Design the seal between a robot arm's casting and the moulded cover over its access opening, against hosed coolant. The cover's rim is a closed curve about 162 mm long and 120 mm wide, about 2.5 mm thick along its sides, and it faces a machined ledge 8 mm wide. Five metal sleeves, 4.6 mm across, fix the gap at 1.25 mm. From the end of the curve nearest the single sleeve they stand at 13/0, 69/±52.5 and 139/±39.5 mm, along and across, on tongues 9.5 mm wide. At the widest point of one side the cover has a gate stub, which needs 8 mm along the rim and 1.5 mm inward kept free; there the rim is thickened to 4 mm over a length of 16 mm. The cover comes off for repairs. Yearly need: 500.

With the gap fixed by metal, the free thickness sets the squeeze. Closed-cell silicone foam 2 mm thick is pressed to 1.25 mm, or by 37.5%, which leaves some in hand where a moulded rim isn't flat. A solid rubber sheet would push back harder and bow the cover between its screws.

The band is a little over 5 mm wide. It covers the 2.5 mm rim with room for misplacement and stays on the 8 mm ledge. It widens over the tongues, so that foam surrounds every sleeve, and the holes are 4.8 mm to pass the sleeves freely. The notch for the gate stub leaves nearly 4 mm of foam behind it, of which the thickened rim presses 4 - 1.5 = 2.5 mm, as much as along the sides. The outline is flat and has no fine detail, so a steel-rule die cuts it from sheet in one stroke.

The part in OpenSCAD (millimetres):

```openscad
// Arm foot gasket, drawn free. It lies on the ledge at z = 0; x runs along it from a point 1 mm outside the end nearest the single sleeve.

$fn = 96;

UPPER_ARM = 330;  // J2 to J3
ARM_SEAM = -90;  // y of the J2 and J3 faces
SEAM_GAP = 1;  // between the two links there
COVER_LIP = 0.6;  // a cover's skin ends in an upright land of this height, where it would run out to a feather
GATE_NOTCH = [8, 1.5];
COVER_FOAM = 2;  // closed-cell silicone foam under a cover: free, and squeezed
COVER_GAP = 1.25;
LUG = 9.5;
FOAM_WIDTH = 5.5;
LIMITER = 4.6;

// The arm's sections: inner tip, outer tip, half width, and where between the tips it is widest
ARM = [
    [ARM_SEAM - SEAM_GAP, 62, ARM_SEAM - SEAM_GAP, -62, 62, 0.5],
    [-96, 62.5, -130, -62, 62, 0.5],
    [-100, 64.5, -171, -56, 62, 0.53],
    [-103, 69, -202, -25, 62, 0.55],
    [-105, 80, -212, 30, 60, 0.52],
    [-106, 108, -208, 95, 55, 0.5],
    [-106, 160, -203, 160, 52.5, 0.5],
    [-107, 220, -205, 228, 52.5, 0.5],
    [-108, 252, -213, 295, 52.5, 0.51],
    [-108, 265, -221, 360, 52.5, 0.58],
    [-107, 272, -208, 406, 52.5, 0.65],
    [-104, 275.5, -172, 423.5, 52.5, 0.66],
    [-99, 277, -130, 411, 52.5, 0.45],
    [ARM_SEAM - SEAM_GAP, UPPER_ARM - 52.5, ARM_SEAM - SEAM_GAP, UPPER_ARM + 52.5, 52.5, 0.5],
];

tip = [-208, 84];  // where the slanted cut leaves the skin
angle = 207;  // of its normal
spots = [[14, 0], [70, 52.5], [70, -52.5], [140, 39.5], [140, -39.5]];  // screws, along the cut and across it

gate_x = 91.622;  // along the cut
end_flat = [0.365, 39];  // the rim's far end is flattened: depth in the middle, and half the width over which it fades
shoulder = [0.11, 59.5];  // beyond that it swells: height, and the half width at which it fades

facets = 180;  // along each side of the rim

function sum(v) = v * [for (x = v) 1];

// Cubic spline through rows: [rows, steps between them, slopes at them]
function spline(rows) =
    let (
        steps = [for (k = [1:len(rows) - 1])
            let (d = rows[k] - rows[k - 1])
            norm([d[0], d[1]]) / 2 + norm([d[2], d[3]])],
        rates = [for (k = [0:len(steps) - 1]) (rows[k + 1] - rows[k]) / steps[k]]
    )
    [rows, steps, settled(steps, rates, concat([rates[0]], rates))];

function settled(h, p, m, sweeps = 40) =
    sweeps == 0 ? m : settled(h, p, [
        for (k = [0:len(m) - 1])
            k == 0 || k == len(m) - 1 ? m[k] :
                (3 * (h[k] * p[k - 1] + h[k - 1] * p[k]) - h[k] * m[k - 1] - h[k - 1] * m[k + 1])
                / (2 * (h[k - 1] + h[k]))
    ], sweeps - 1);

function row_at(curve, s, k = 0) =
    k < len(curve[1]) - 1 && s > curve[1][k] ? row_at(curve, s - curve[1][k], k + 1) :
    let (h = curve[1][k], t = s / h)
    (1 + 2 * t) * pow(1 - t, 2) * curve[0][k]
    + t * pow(1 - t, 2) * h * curve[2][k]
    + t * t * (3 - 2 * t) * curve[0][k + 1]
    + t * t * (t - 1) * h * curve[2][k + 1];

// Rows at even steps on a cubic spline through the given ones; the widest point takes the place of its ratio
faired = spline(ARM);
count = 2 * len(ARM);
flowing = spline([
    for (i = [0:count - 1])
        let (r = row_at(faired, i * sum(faired[1]) / (count - 1)))
        [r[0], r[1], r[2], r[3], r[4],
         r[0] + (r[2] - r[0]) * r[5], r[1] + (r[3] - r[1]) * r[5]]
]);

// A point of the arm's middle plane in the cover's own frame: along the cut, and above it
function in_cover(p) = [
    (p - tip) * [-sin(angle), cos(angle)],
    (p - tip) * [cos(angle), sin(angle)] - COVER_GAP
];

function crown(s) = let (r = row_at(flowing, s)) in_cover([r[2], r[3]]);

// Where the crown passes through height z, between a place above it and one below
function crossing(above, below, z, n = 40) =
    let (middle = (above + below) / 2)
    n == 0 ? middle :
    crown(middle)[1] > z ? crossing(middle, below, z, n - 1) : crossing(above, middle, z, n - 1);

// Each section is an ellipse on its outer side, which the cut meets at one depth
function rim_point(s, z) =
    let (
        r = row_at(flowing, s),
        outer = in_cover([r[2], r[3]]),
        widest = in_cover([r[5], r[6]]),
        depth = (z - widest[1]) / (outer[1] - widest[1])
    )
    [widest[0] + (outer[0] - widest[0]) * depth, r[4] * sqrt(max(0, 1 - depth * depth))];

// How far the rim's far end stands out at half width y
function swell(y) =
    y < end_flat[1] ? -end_flat[0] * (1 - pow(y / end_flat[1], 2)) :
    y < shoulder[1] ? shoulder[0] * sin(180 * (y - end_flat[1]) / (shoulder[1] - end_flat[1])) : 0;

function shaped(p) =
    let (way = p - [85, 0])
    p[0] < gate_x ? p : p + way / norm(way) * swell(p[1]);

// One side of a cover's edge at height z, from end to end
function side(z) =
    let (first = crossing(130, 300, z), last = crossing(130, 0, z))
    [for (i = [0:facets])
        shaped(rim_point((first + last) / 2 + (first - last) / 2 * cos(180 * i / facets), z))];

function both_sides(path) = concat(path, [for (i = [len(path) - 2:-1:1]) [path[i][0], -path[i][1]]]);

function nearest(path, spot) =
    let (reach = min([for (p = path) norm(p - spot)]))
    [for (p = path) if (norm(p - spot) <= reach) p][0];

rim = both_sides(side(0));
foot_side = side(COVER_LIP);

// On a cover's rim, where it is widest
gate_place = [gate_x, max([for (p = foot_side) p[1]])];

// A round-ended tongue from the cover's edge to each of its screws
module lugs() {
    for (spot = spots)
        hull() {
            translate(spot) circle(d = LUG);
            translate(nearest(rim, spot)) circle(d = LUG);
        }
}

// The clear way in under a cover
module opening(inset) {
    difference() {
        offset(delta = -inset) polygon(rim);
        lugs();
    }
}

module gate() {
    translate(gate_place)
        offset(r = 1)
            square([GATE_NOTCH[0] - 2, 2 * GATE_NOTCH[1] - 2], center = true);
}

linear_extrude(COVER_FOAM)
    difference() {
        polygon(both_sides(foot_side));
        opening(FOAM_WIDTH);
        for (spot = spots)
            translate(spot) circle(LIMITER / 2 + 0.1);
        gate();
    }
```
